This is the clear front of a drone's headlamp. It sits in an 11.6 mm round hole in the nose wall; take the wall's outer face as depth 0. The wall is 1.2 mm thick, with a rim round the hole that stands 0.4 mm proud. Behind it, at depth 2.2 mm, comes a conical reflector 13 mm across with a 9.4 mm mouth, and a white LED sits at depth 7 mm on the axis. The lens is fitted from inside the nose and must not be able to fall out forwards. It should pass the beam without a visible edge, and it meets knocks, sun and dust. Two per aircraft makes 100,000 a year.

Since the lens goes in from behind, a flange can hold it. The window is 11.5 mm across, and a 13 mm flange, 1 mm thick, bears on the back of the wall. The reflector closes against the flange at depth 2.2 mm. Glue joins the lens to the wall and the reflector to the lens, since nothing else holds them from behind.

Polycarbonate is clear and takes knocks better than acrylic. The plain grade yellows in sunlight, so the lens needs a UV-stabilised one. Dust scratches it more easily than acrylic, but fine scratches only scatter a little of a lamp's light. The outer face is a shallow dome that rises 1.5 mm at the centre, clear of the 0.4 mm rim. The back is hollowed to a similar curve, 9.3 mm across, which nearly matches the reflector's mouth and keeps the flange out of the beam. That leaves 1.3 mm at the centre, close to the rest of the window, and helps the moulding fill and cool without sink marks. The mould parts behind the flange, off both optical faces.

The model, in build123d:

```python
"""Headlamp lens."""

from functools import cache
from build123d import *

WALL = 1.2
LAMP_D = 11.6
LAMP_FLANGE = 0.7
LAMP_BACK = 2.2


@cache
def make_lamp_lens():
    """A shallow dome with a flange that lies behind the nose's wall."""
    r, flange = LAMP_D / 2 - 0.05, LAMP_D / 2 + LAMP_FLANGE
    with BuildPart() as lens:
        with BuildSketch(Plane.XZ):
            with BuildLine():
                Polyline((r, 0.3), (r, -WALL), (flange, -WALL), (flange, -LAMP_BACK), (r - 1.1, -LAMP_BACK), (r - 1.1, -0.8))
                TangentArc((0, 0.2), (r - 1.1, -0.8), tangent=(1, 0))
                Line((0, 0.2), (0, 1.5))
                TangentArc((0, 1.5), (r, 0.3), tangent=(1, 0))
            make_face()
        revolve(axis=Axis.Z)
    return lens.part


result = make_lamp_lens()
```
